This part carries the far ends of all cross shafts in a wind-up toy and holds the key plate, 0.6 mm thick, 15 mm from its bearing face (z = 0).

From the spring arbor, x rearward, y up, in mm:
- Journals: 2.72 at (0, 0); 1.92 at (-4.19, -15.65), (2.00, -21.23); 1.90 at (-12.2, -9.5); 1.42 at (5.13, -15.16), (12.04, -15.88), (12.52, -8.96), (13.52, -3.31).
- Spring guard: 1.5 pegs at (-7.88, -9.25), (4.99, -9.13).
- Key plate: edge notches 3.3 wide at (-12.0, -20.8), (-18.0, -6.8), (18.7, -21.0), (18.7, -5.5).
- Brush holders: studs 2.5 wide, 1.4 high, at z = 7.5; sills at (-9.3, -27.2), on a face leaning 23° forward, and (18.7, -25.7), upright.
- Mainspring: strip 5 wide with a 3.2 eye at (-17.4, -4.8), z = 2.8. It pulls inward with 7 N, 74 N in the abuse test, and goes slack when run down.

Indoor use; 30,000 a year.

One sheet can be both the bearing plate and the two end walls, so the walls need no joints of their own. I use 0.6 mm DC01, nickelled. At 30,000 a year a progressive die pays: it pierces, trims, lances and bends the piece.

The shaft holes are 0.08 to 0.1 mm over their journals, and the peg holes are 1.6 mm. The front wall leans 23° to follow the notches and the brush face; the rear wall is upright. Both bend at 0.4 mm inside radius. Four tabs, 3.2 mm wide, pass the key plate's notches and fold over it at assembly. A narrow tongue below the front wall carries the front brush's window. Both brush windows are 2.6 by 1.5 mm, 0.1 mm over the studs each way: at the studs' own 2.5 by 1.4 mm they would have no play, and a stud at full size would jam. The sills keep their places, so the play in height lies above the studs.

The spring's eye hangs on a 2.8 mm wide hook, lanced from the wall and turned down at its tip so that an inward pull cannot slip off. The two ears left beside it back the strip when it is slack. At 74 N I expect the hook to take a small set.

The part in build123d (millimetres):

```python
"""Back frame. Far plate and both end walls; inner face on z = 0. The tabs leave the die straight."""

from math import cos, pi, radians, sin
from build123d import *

def polar(length, angle, start=(0, 0)):
    return (start[0] + length * cos(radians(angle)), start[1] + length * sin(radians(angle)))


def turned(point, angle):
    return polar(point[1], angle + 90, polar(point[0], angle))


ARBOR_HEIGHT = 38.1
MODULE = 0.4
PINION_SHIFT = 0.35
MAIN_TEETH = 50
IDLER_TEETH, AXLE_TEETH = 31, 10  # the legs turn 5 times to the arbor's once
FIRST_TEETH, FAST_TEETH, PINION_TEETH, LAST_TEETH, SPARK_TEETH = 15, 25, 9, 20, 8  # the spark wheel turns 64 times, its top toward the rear
TO_IDLER, TO_AXLE, TO_FIRST, TO_SECOND, TO_THIRD, TO_SPARK = -105, -42, 3, -6, 86, 80  # from driver to driven


def centres(wheel, pinion):
    return MODULE * ((wheel + pinion) / 2 + PINION_SHIFT)


ARBOR = (0, 0)
IDLER = polar(MODULE * (MAIN_TEETH + IDLER_TEETH) / 2, TO_IDLER)
AXLE = polar(centres(IDLER_TEETH, AXLE_TEETH), TO_AXLE, IDLER)
FIRST = polar(centres(IDLER_TEETH, FIRST_TEETH), TO_FIRST, IDLER)
SECOND = polar(centres(FAST_TEETH, PINION_TEETH), TO_SECOND, FIRST)
THIRD = polar(centres(FAST_TEETH, PINION_TEETH), TO_THIRD, SECOND)
SPARK = polar(centres(LAST_TEETH, SPARK_TEETH), TO_SPARK, THIRD)
INSIDE = 7.5  # from the middle of the frame to each plate
FAST_HOLE = 1.5
SLOW_HOLE = 2.0
SQUARE_HOLE = 2.8
SHEET, BEND_R = 0.6, 0.4
BEND_OUT = BEND_R + SHEET
WALL_LEAN, FRONT_WALL, REAR_WALL = 23, 19.2, 18.7  # outer faces, from the arbor
FRONT_SPAN, REAR_SPAN = (-19.8, 4.2), (-27.4, -2.6)  # along each wall
FOOT_DROP, FOOT_WIDTH = 0.6, 1.8  # the front wall's lower corner on the key side
FRONT_TABS, REAR_TABS = (-14.5, 0.8), (-21.0, -5.5)
TAB_WIDTH, TAB_LENGTH, TAB_FOLD_R, TAB_CORNER, NOTCH_PLAY = 3.2, 2.7, 0.2, 1.1, 0.1
BELLY_LOW = (6.5, -28.3)
FAR_CORNER, FAR_TOP = 6.5, (-3, 4.6)  # crest of the far plate
SIGHT_AT, SIGHT_SIZE, SIGHT_R = (-13.0, -2.9), (2.8, 4.2), 1.0
ANCHOR_WIDTH, EAR_KINK, EAR_LENGTH, EAR_CORNER, ANCHOR_SLOT, ANCHOR_SILL = 6.3, 10, 3.2, 0.8, 2.8, 1.2
CLAW_TURNS, CLAW_SHANK, CLAW_TIP, CLAW_POINT = (80, 100), 2.0, 1.4, 0.8  # the spring's hook, lanced out of the slot
TONGUE_WIDTH, TONGUE_END = 6.4, -22.6
LEVER_AT = (-12.2, -9.5)
GUARD_GAP = 0.15
GUARD_PEGS = (-115, -64)
GUARD_PEG_D = 1.5
GUARD_PEG_OUT = 2.4
STRIP = 0.2
STRIP_WIDTH = 5.0
SPRING_LEVEL = -7.2
HUB_D = 9.0
COIL_RADII = (7.8, 9.3, 10.5, 11.1, 11.7, 12.3)  # of the coils' lower halves, from the inside out
COIL_STEP = 0.52  # pitch of the coils under the arbor
COIL_LEAN = 20
FRONT_HOLDER_TOP, REAR_HOLDER_TOP = 10.9, 12.4
STUD_SIZE = (2.5, 1.4)


def bend_outline(radius, thickness, angle):
    """The section of a bend about the origin, from -Y round toward +X."""
    with BuildSketch(mode=Mode.PRIVATE) as outline:
        with BuildLine():
            for r in (radius, radius + thickness):
                CenterArc((0, 0), r, -90, angle)
            for end in (-90, angle - 90):
                Line(polar(radius, end), polar(radius + thickness, end))
        make_face()
    return outline.sketch


def walk(start, heading, path):
    """Start point and heading of each stretch of a path of straights and arcs, and its end."""
    stops = [(start, heading)]
    for size, turn in path:
        if turn:
            hand = 90 if turn > 0 else -90
            start = polar(size, heading + turn - hand, polar(size, heading + hand, start))
        else:
            start = polar(size, heading, start)
        heading += turn
        stops.append((start, heading))
    return stops


def path_wire(start, heading, path):
    with BuildLine(mode=Mode.PRIVATE) as line:
        for (at, way), (size, turn) in zip(walk(start, heading, path), path):
            if turn:
                JernArc(at, polar(1, way), size, turn)
            else:
                Line(at, polar(size, way, at))
    return line.wire()


def strip_outline(start, heading, path, thickness):
    """A bent strip, edge on, from its centre line."""
    stops = walk(start, heading, path)
    with BuildSketch(mode=Mode.PRIVATE) as outline:
        with BuildLine():
            for side in (-thickness / 2, thickness / 2):
                add(path_wire(polar(side, heading - 90, start), heading, [(size + side * ((turn > 0) - (turn < 0)), turn) for size, turn in path]))
            for at, way in (stops[0], stops[-1]):
                Line(polar(thickness / 2, way + 90, at), polar(thickness / 2, way - 90, at))
        make_face()
    return outline.sketch


PIVOT_HOLES = [(ARBOR, SQUARE_HOLE), *[(at, SLOW_HOLE) for at in (IDLER, AXLE, LEVER_AT)], *[(at, FAST_HOLE) for at in (FIRST, SECOND, THIRD, SPARK)]]
WRAP_R = (HUB_D + STRIP) / 2
COILS = [(polar(r - WRAP_R - k * COIL_STEP, 90 + COIL_LEAN), r) for k, r in enumerate((WRAP_R, *COIL_RADII))]
CRADLE_AT, CRADLE_R = COILS[-1][0], COIL_RADII[-1] + STRIP / 2 + GUARD_GAP
GUARD_PEGS_AT = [polar(CRADLE_R + GUARD_PEG_OUT, angle, CRADLE_AT) for angle in GUARD_PEGS]
FAR_PLATE_HOLES = [*PIVOT_HOLES, *[(at, GUARD_PEG_D + NOTCH_PLAY) for at in GUARD_PEGS_AT]]


def on_front(along, out=FRONT_WALL):
    """A point by its distance up the front wall and out from the arbor."""
    return turned((-out, along), WALL_LEAN)


FRONT_SIDE, REAR_SIDE = 180 + WALL_LEAN, 0  # the way each wall faces
MID_WALL, MID_BEND_R = FRONT_WALL - SHEET / 2, BEND_R + SHEET / 2
EAR_PATH = [(MID_BEND_R, -EAR_KINK), (EAR_LENGTH, 0)]
CLAW_PATH = [(MID_BEND_R, -CLAW_TURNS[0]), (CLAW_SHANK, 0), (MID_BEND_R, -CLAW_TURNS[1]), (CLAW_TIP, 0)]
SPRING_MIDDLE = INSIDE + SPRING_LEVEL + STRIP_WIDTH / 2  # from the far plate
FRONT_STUD = (FRONT_HOLDER_TOP - ARBOR_HEIGHT + FRONT_WALL * sin(radians(WALL_LEAN))) / cos(radians(WALL_LEAN))
REAR_STUD = REAR_HOLDER_TOP - ARBOR_HEIGHT  # sills of the studs' windows, along each wall


def far_plate_outline():
    """The flat of the back frame, up to where the walls bend."""
    front, rear = FRONT_WALL - BEND_OUT, REAR_WALL - BEND_OUT
    with BuildSketch(mode=Mode.PRIVATE) as flat:
        with BuildLine():
            Line(on_front(FAR_CORNER, front), on_front(FRONT_SPAN[0], front))
            ThreePointArc(on_front(FRONT_SPAN[0], front), BELLY_LOW, (rear, REAR_SPAN[0]))
            Line((rear, REAR_SPAN[0]), (rear, REAR_SPAN[1]))
            ThreePointArc((rear, REAR_SPAN[1]), FAR_TOP, on_front(FAR_CORNER, front))
        make_face()
    return flat.sketch


FRONT_FOOT = [(FRONT_SPAN[0], 2 * INSIDE), (FRONT_SPAN[0] - FOOT_DROP, 2 * INSIDE),
              (FRONT_SPAN[0] - FOOT_DROP, 2 * INSIDE - FOOT_WIDTH), (FRONT_SPAN[0], 2 * INSIDE - FOOT_WIDTH - FOOT_DROP)]


def tip_corners(sheet, strip, middle, width):
    """The two edges through the sheet at the end of a bent strip."""
    tip = Vector(*walk(*strip)[-1][0], middle)
    return [edge for edge in sheet.edges() if abs((edge.center() - tip).length - width / 2) < 0.001 and abs(edge.length - SHEET) < 0.001]


folded = True

walls = ((FRONT_SIDE, FRONT_WALL, -1, FRONT_SPAN, FRONT_TABS, FRONT_STUD), (REAR_SIDE, REAR_WALL, 1, REAR_SPAN, REAR_TABS, REAR_STUD))
fold = 2 * INSIDE + SHEET - TAB_FOLD_R
with BuildPart() as frame:
    with BuildSketch():
        add(far_plate_outline())
        for at, d in FAR_PLATE_HOLES:
            with Locations(at):
                Circle(d / 2, mode=Mode.SUBTRACT)
        with Locations(SIGHT_AT):
            RectangleRounded(*SIGHT_SIZE, SIGHT_R, mode=Mode.SUBTRACT)
    extrude(amount=-SHEET)
    for facing, out, hand, (low, high), tabs, stud in walls:
        normal, up = Vector(*polar(1, facing)), Vector(*polar(hand, facing + 90))
        across = Plane(normal * (out - BEND_OUT) + up * low + Vector(0, 0, BEND_R), x_dir=normal, z_dir=up * -hand)
        with BuildSketch(across):
            add(bend_outline(BEND_R, SHEET, 90))
        extrude(amount=high - low, dir=up)
        face = Plane(normal * out, x_dir=up, z_dir=normal * hand)
        with BuildSketch(face):
            with Locations((low, BEND_R)):
                Rectangle(high - low, 2 * INSIDE - BEND_R, align=Align.MIN)
            with Locations(*[(at, 2 * INSIDE) for at in tabs]):
                Rectangle(TAB_WIDTH, fold - 2 * INSIDE, align=(Align.CENTER, Align.MIN))
            if facing == FRONT_SIDE:  # tongue for the front brush
                with Locations((low, INSIDE)):
                    RectangleRounded(2 * (low - TONGUE_END), TONGUE_WIDTH, TAB_CORNER / 2)
                Polygon(*FRONT_FOOT, align=None)
            with Locations((stud, INSIDE)):
                Rectangle(STUD_SIZE[1] + NOTCH_PLAY, STUD_SIZE[0] + NOTCH_PLAY, align=(Align.MIN, Align.CENTER), mode=Mode.SUBTRACT)
        extrude(amount=SHEET, dir=-normal)
        for at in tabs:
            knee = normal * (out - SHEET - TAB_FOLD_R) + up * at + Vector(0, 0, fold)
            if folded:
                with BuildSketch(Plane(knee, x_dir=normal, z_dir=up * -hand)):
                    add(bend_outline(TAB_FOLD_R, SHEET, 90), rotation=90)
                extrude(amount=TAB_WIDTH / 2, both=True)
                length, way = TAB_LENGTH, Vector(0, 0, 1)
                seat = Plane(knee + way * TAB_FOLD_R, x_dir=-normal, z_dir=way)
            else:
                length, way = TAB_LENGTH + pi / 2 * (TAB_FOLD_R + SHEET / 2), normal
                seat = Plane(knee + way * TAB_FOLD_R, x_dir=(0, 0, 1), z_dir=way)
            with BuildSketch(seat) as tab:
                Rectangle(length, TAB_WIDTH, align=(Align.MIN, Align.CENTER))
                fillet(tab.vertices().group_by(Axis.X)[-1], TAB_CORNER)
            extrude(amount=SHEET)
    # two ears back the slack mainspring; the hook that it swings on is lanced out from between them
    ears = (on_front(FRONT_SPAN[1], MID_WALL), 90 + WALL_LEAN, EAR_PATH)
    with BuildSketch(Plane.XY.offset(BEND_R)):
        add(strip_outline(*ears, SHEET))
    extrude(amount=ANCHOR_WIDTH)
    fillet(tip_corners(frame, ears, BEND_R + ANCHOR_WIDTH / 2, ANCHOR_WIDTH), EAR_CORNER)
    with BuildSketch(Plane.XY.offset(SPRING_MIDDLE)):
        with Locations(Location(on_front(ANCHOR_SILL, MID_WALL), WALL_LEAN)):
            Rectangle(EAR_LENGTH, 3 * EAR_LENGTH, align=(Align.CENTER, Align.MIN))
    extrude(amount=ANCHOR_SLOT / 2, both=True, mode=Mode.SUBTRACT)
    claw = (on_front(ANCHOR_SILL, MID_WALL), 90 + WALL_LEAN, CLAW_PATH)
    with BuildSketch(Plane.XY.offset(SPRING_MIDDLE)):
        add(strip_outline(*claw, SHEET))
    extrude(amount=ANCHOR_SLOT / 2, both=True)
    chamfer(tip_corners(frame, claw, SPRING_MIDDLE, ANCHOR_SLOT), CLAW_POINT)

result = frame.part
```
